Design the front link of a four-bar prosthetic knee, which joins the shin to the head above it. It holds two 10 mm axles: the lower one is the datum, and the upper one lies 9.5 mm behind it and 54.5 mm above. Shin and head both measure 39 mm across over their washers and turn inside the link. The shin has a boss of 11 mm radius round the lower axle. With the knee straight, the head's nose has a radius of 18.5 mm about a point 10 mm ahead of the datum and 51 mm above it. Seen from above, the nose is a half round of 19 mm radius about a point 9 mm ahead of the datum. The link swings 24 degrees forward and 26 back, and carries up to 12.3 kN of compression between the axles. It is worn under trousers, in rain and sweat, and 500 are needed a year.

The link has to straddle both neighbours and carry 12.3 kN, so I make it as two cheeks joined in front by a rounded kneecap, milled in one piece from 7075-T6 and anodised.

The cheeks stand 39.2 mm apart, which leaves 0.1 mm of play a side, and are 3.9 mm thick. Each takes 6.1 kN. On 3.6 mm of full bore, after the lead-in, that is 170 MPa under a 10 mm axle. The eyes leave 5 mm of metal round the lower bore and 5.5 mm round the upper, except where the top slot comes within about 3 mm of it.

The kneecap's lower edge is notched 11.8 mm from the lower axle, so it passes the shin's boss with 0.8 mm to spare. The space behind the kneecap is hollowed for the head's nose. Each cheek has three slanting slots, 16 by 4.5 mm, and its outline is chamfered 0.5 mm.

The model, in build123d:

```python
"""Front link."""

import math
from build123d import *

A = (-6, 182)
B = (-15.5, 127.5)
WIDTH = 38
AXLE_BORE = 10
EDGE = 0.5
SMALL_EDGE = 0.3
WASHER_PROUD = 0.5
END_PLAY = 0.1


def seen_from(origin, point):
    return point[0] - origin[0], point[1] - origin[1]


FRONT_A = seen_from(B, A)
FRONT_LEAN = math.degrees(math.atan2(*FRONT_A))
FRONT_WIDTH, CHEEK_GAP = 47, WIDTH + 2 * (WASHER_PROUD + END_PLAY)
FRONT_OUTLINE = [(0, 0, 10), (30.3, 26, -24), (*FRONT_A, 10.5), (-31.4, 42.6, 1), (11.3, 38, 40)]
CAP_FRONT, CAP_R = -40.6, 18  # the kneecap's rounded corners run along the link
CAP_INSIDE, CAP_INSIDE_R, FLOOR_AT, FLOOR_LEAN, FLOOR_FILLET = -37.3, 11.5, -8.5, 25, 5.5
NOTCH_AT, NOTCH_LEAN = 11.8, 48  # lower edge of the kneecap, clear of the shin's boss
SLOT_L, SLOT_W, SLOT_ANGLE, SLOT_X, SLOT_Z, SLOT_PITCH, SLOTS = 16, 4.5, 30, -5, 19.5, 14, 3
DOWN = (Align.CENTER, Align.CENTER, Align.MAX)
ACROSS = (90, 0, 0)  # turns a piece's z to -y, the near side


def belt(circles):
    """A face on XY, outlined anticlockwise by circles (x, y, radius) and the tangents between them."""
    pairs = list(zip(circles, circles[1:] + circles[:1]))
    ways = [math.atan2(b[1] - a[1], b[0] - a[0]) - math.asin((b[2] - a[2]) / math.dist(a[:2], b[:2])) for a, b in pairs]
    touch = lambda c, way: (c[0] + c[2] * math.sin(way), c[1] - c[2] * math.cos(way))
    with BuildSketch() as outline:
        with BuildLine():
            for k, (a, b) in enumerate(pairs):
                if a[2]:
                    side = math.copysign(1, a[2])
                    sweep = side * (side * (ways[k] - ways[k - 1]) % math.tau)
                    ThreePointArc(*(touch(a, ways[k] - sweep * f) for f in (1, 0.5, 0)))
                Line(touch(a, ways[k]), touch(b, ways[k]))
        make_face()
    return outline.sketch.face()


def half_section(points):
    """The face on XZ inside points (radius, z), to be revolved about z."""
    with BuildSketch(Plane.XZ) as section:
        Polygon(*points, align=None)
    return section.sketch.face()


def lead_ins(d, half, size=SMALL_EDGE):
    """Chamfers for both mouths of a bore along z that ends at +-half."""
    with BuildPart() as cones:
        revolve(half_section([(0, half - size), (d / 2, half - size), (d / 2 + size, half), (0, half)]))
        mirror(about=Plane.XY)
    return cones.part


def side_edges(part):
    """The outlines of the two outermost flat faces across y."""
    faces = part.faces().filter_by(Plane.XZ).sort_by(Axis.Y)
    return faces[0].outer_wire().edges() + faces[-1].outer_wire().edges()


def cap_plan(front, width, radius):
    """The kneecap's section across the link, on a plane through pivot B."""
    with BuildSketch(Plane.XY.rotated((0, FRONT_LEAN, 0))) as plan:
        with Locations((front, 0)):
            RectangleRounded(4 * FRONT_WIDTH, width, radius, align=(Align.MIN, Align.CENTER))
    return plan.sketch.face()


def channel():
    """The room between the cheeks, behind the kneecap."""
    floor = Plane.YZ.rotated((0, -FLOOR_LEAN, 0)).offset(FLOOR_AT)
    with BuildPart() as room:
        extrude(cap_plan(CAP_INSIDE, CHEEK_GAP, CAP_INSIDE_R), 2 * FRONT_WIDTH, both=True)
        split(bisect_by=floor)
        fillet([e for e in room.faces().filter_by(floor)[0].edges() if e.center().Z > -FRONT_WIDTH], FLOOR_FILLET)
    return room.part


with BuildPart() as link:
    extrude(Plane.XZ * belt(FRONT_OUTLINE), FRONT_WIDTH / 2, both=True)
    chamfer(side_edges(link.part), EDGE)
    extrude(cap_plan(CAP_FRONT, FRONT_WIDTH, CAP_R), 2 * FRONT_WIDTH, both=True, mode=Mode.INTERSECT)
    add(channel(), mode=Mode.SUBTRACT)
    with Locations(Plane.XY.rotated((0, NOTCH_LEAN - 90, 0)).offset(NOTCH_AT)):
        Box(2 * FRONT_WIDTH, CHEEK_GAP, FRONT_WIDTH, align=DOWN, mode=Mode.SUBTRACT)
    with BuildSketch(Plane.XZ):
        with Locations(*[(SLOT_X, SLOT_Z + k * SLOT_PITCH) for k in range(SLOTS)]):
            SlotOverall(SLOT_L, SLOT_W, rotation=SLOT_ANGLE)
    extrude(amount=FRONT_WIDTH, both=True, mode=Mode.SUBTRACT)
    cheeks = link.faces().filter_by(Plane.XZ).sort_by(Axis.Y)
    chamfer([edge for face in (cheeks[0], cheeks[-1]) for wire in face.inner_wires() for edge in wire.edges()], SMALL_EDGE)
    with Locations(*[Location((x, 0, z), ACROSS) for x, z in ((0, 0), FRONT_A)]):
        Cylinder(AXLE_BORE / 2, FRONT_WIDTH, mode=Mode.SUBTRACT)
        add(lead_ins(AXLE_BORE, FRONT_WIDTH / 2), mode=Mode.SUBTRACT)

result = link.part
```
